Eight upright posts, 160 a year, join the lower and upper rails at the corners of a field robot's welded frame, which works in mud and fertiliser. Measured from the post's foot, a steering cross tube 35 wide and 20 high butts against one side from 0 to 20 mm, 20 mm square rails butt against it from 20 to 40 mm, and the top rails lie across its upper end at 327 mm. A skidding wheel bends the post with up to 52 N·m in the direction of travel, or 26 N·m across it.

The post is a plain length of 35 x 20 x 1.5 mm tube in 304 stainless, sawn square to 327 mm. The 35 mm side lies along the direction of travel: it matches the steering tube's width, so that joint can be welded all round, and it faces the larger moment. There the section modulus, with the tube's rounded corners, is about 1,380 mm³, and 52 N·m gives 38 MPa. Across, it is about 990 mm³, and 26 N·m gives 26 MPa. Both are far below the 205 MPa yield of the tube, so the thin wall is enough.

All neighbours are welded on, so the post needs no holes. A saw stop sets the length for the whole batch, and the piece is passivated after welding to restore its resistance to rust.

CAD program (CadQuery, mm):

```python
"""Post."""

import cadquery as cq

TOP = 817  # top of the roof rails
RAIL = 20
POST, POST_WALL = 35, 1.5  # the tube's longer side, and its wall
SILL_Z = 480  # middle of the steering cross tube; this and TOP are heights above the ground
R2 = RAIL / 2
LENGTH = TOP - RAIL - SILL_Z + R2

corner_radius = POST_WALL + 0.5

bore = (
    cq.Workplane("XY")
    .rect(RAIL - 2 * POST_WALL, POST - 2 * POST_WALL)
    .extrude(LENGTH)
    .edges("|Z")
    .fillet(corner_radius - POST_WALL)
)

result = (
    cq.Workplane("XY")
    .rect(RAIL, POST)
    .extrude(LENGTH)
    .edges("|Z")
    .fillet(corner_radius)
    .cut(bore)
)
```
